Background: eight rollers on a rotating carrier are pushed round by a cam, and the carrier turns a dial table above it. Heights are from the plane of the roller axes.
- Rollers: evenly spaced and radial, their 15 mm collars seated 42 mm from the carrier's axis. The studs are 10 across and 14 long, with a 9 mm neck halfway.
- The cam's rib comes within 43.5 mm of the axis.
- Bearing: bore 80, 16 high, underside at 44.
- Table: underside at 56, resting on the bearing's inner ring, whose top 4 mm it fills. Eight M6 screws and two 6 mm dowels on a 64 mm circle; O-ring 73 x 2.
- A fixed 35 mm tube passes through, sealed by a 35 x 47 x 7 lip seal near the top.
- One roller may carry 2,300 N, up to 9 mm outside its seat.
- Oil reaches the roller axes.

The studs fix the body. It is 86 mm across, so the rib clears it, with eight flats at 42 mm for the collars. All flats and reamed stud holes are indexed in one holding, because their spacing is the dial's accuracy. Each stud is pressed in, and an M5 set screw from below reaches its neck.

Above the rollers a 90 mm shoulder carries the bearing's inner ring. The top stops at 55.7 mm, 0.3 mm short of the table, so the table's screws clamp the ring and not the turret. The lip seal sits inside the screw circle and a step for the O-ring outside it, which keeps oil from the screw holes.

The 40 mm bore clears the tube by 2.5 mm all round. I turn it from tempered 42CrMo4 bar, strong enough for the pressed studs without later hardening, and grind the bearing seat.

CAD program (build123d, mm):

```python
"""Turret. The followers' axes lie in z = 0. A lip seal inside the table's screws and an O-ring outside them keep oil from their holes."""

from build123d import *

PITCH = {4: 0.7, 5: 0.8, 6: 1, 8: 1.25}  # ISO metric coarse threads
TAP_DRILL = {4: 3.3, 5: 4.2, 6: 5, 8: 6.8}
REAM_STOCK, REAM_ROOM = 0.2, 1
MOUTH = 0.3  # countersink of a tapped hole, a side
EDGE = 0.5  # chamfer on turned edges
GROOVE_DEPTH = 1.5
STOPS = 8
STEP = 360 / STOPS
ROLLER_D = 19
ROLLER_W = 11
STUD_D = 10
STUD_L = 14
CROSS_BORE = 80
CROSS_W = 16
TUBE_SEAL = (35, 47, 7)
TABLE_SEAL = (90, 110, 8)
DOWEL_D, DOWEL_L = 6, 20
CROSS_Y = 44
TURRET_D, TURRET_BORE, TURRET_Y, FLAT_R, FLAT_END = 86, 40, -13, 42, 13
HUB_D, SHOULDER_T, TABLE_SPIGOT, NIP = TABLE_SEAL[0], 5, 4, 0.3  # the gap NIP lets the table's screws clamp the bearing's inner ring
TABLE_Y = CROSS_Y + CROSS_W - TABLE_SPIGOT
TURRET_END, TURRET_TAP = TABLE_Y - NIP, 11
RING_Y, TUBE_SEAL_Y = TABLE_Y - GROOVE_DEPTH, TURRET_END - TUBE_SEAL[2] - 1
TABLE_PCD = 64
FACE_RING = 73  # O-ring under the table
RING_SCREWS = 8
BELOW = (Align.CENTER, Align.CENTER, Align.MAX)
ABOVE = (Align.CENTER, Align.CENTER, Align.MIN)


def turned(*half_section):
    """A solid of revolution about z, from (radius, z) corners."""
    with BuildPart() as body:
        with BuildSketch(Plane.XZ):
            with BuildLine():
                Polyline(*half_section, close=True)
            make_face()
        revolve(axis=Axis.Z)
    return body.part


def circle_of(pcd, count=RING_SCREWS, start=None):
    """Evenly spaced places, straddling the axes unless a start angle is given."""
    start = 180 / count if start is None else start
    return [tuple(Vector(pcd / 2, 0).rotate(Axis.Z, start + 360 * k / count))[:2] for k in range(count)]


def facing(way, *points):
    """Locations on a face that looks this way."""
    return Locations(*[Plane(point, z_dir=way).location for point in points])


def drill_depth(size, thread):
    return thread + 2 * PITCH[size]


def tapped(size, depth, blind=True):
    """A tapped hole at each current location."""
    CounterSinkHole(size / 2, size / 2 + MOUTH, depth, 90)
    if blind:
        Hole(TAP_DRILL[size] / 2, drill_depth(size, depth))


def bored(d, depth):
    Cylinder(d / 2, depth, align=BELOW, mode=Mode.SUBTRACT)


def dowel_hole():
    """Blind, so the dowel stays in; the drill runs on past the reamer."""
    bored(DOWEL_D, DOWEL_L / 2)
    bored(DOWEL_D - REAM_STOCK, DOWEL_L / 2 + REAM_ROOM)


FOLLOWER_PLACES = [Rot(0, 0, (k + 0.5) * STEP) * Pos(FLAT_R, 0, 0) * Rot(0, 90, 0) for k in range(STOPS)]
STUD_SCREWS = circle_of(2 * FLAT_R - STUD_L, STOPS)
DOWELS = circle_of(TABLE_PCD, 2, 0)

r, bore, seat, ring, seal = (d / 2 for d in (TURRET_D, TURRET_BORE, CROSS_BORE, FACE_RING, TUBE_SEAL[1]))
with BuildPart() as turret:
    add(turned((bore, TURRET_Y), (r - EDGE, TURRET_Y), (r, TURRET_Y + EDGE), (r, CROSS_Y - SHOULDER_T), (HUB_D / 2, CROSS_Y - SHOULDER_T),
               (HUB_D / 2, CROSS_Y), (seat, CROSS_Y), (seat, RING_Y - EDGE), (seat - EDGE, RING_Y), (ring, RING_Y), (ring, TURRET_END),
               (seal + EDGE, TURRET_END), (seal, TURRET_END - EDGE), (seal, TUBE_SEAL_Y), (bore, TUBE_SEAL_Y)))
    with Locations(*FOLLOWER_PLACES):
        Box(2 * FLAT_END, 2 * ROLLER_D, ROLLER_W, align=ABOVE, mode=Mode.SUBTRACT)
        bored(STUD_D, FLAT_R - bore + 2)
    with facing((0, 0, -1), *[(x, y, TURRET_Y) for x, y in STUD_SCREWS]):
        tapped(5, -TURRET_Y, blind=False)
    with Locations((0, 0, TURRET_END)):
        with Locations(*circle_of(TABLE_PCD)):
            tapped(6, TURRET_TAP)
        with Locations(*DOWELS):
            dowel_hole()

result = turret.part
```
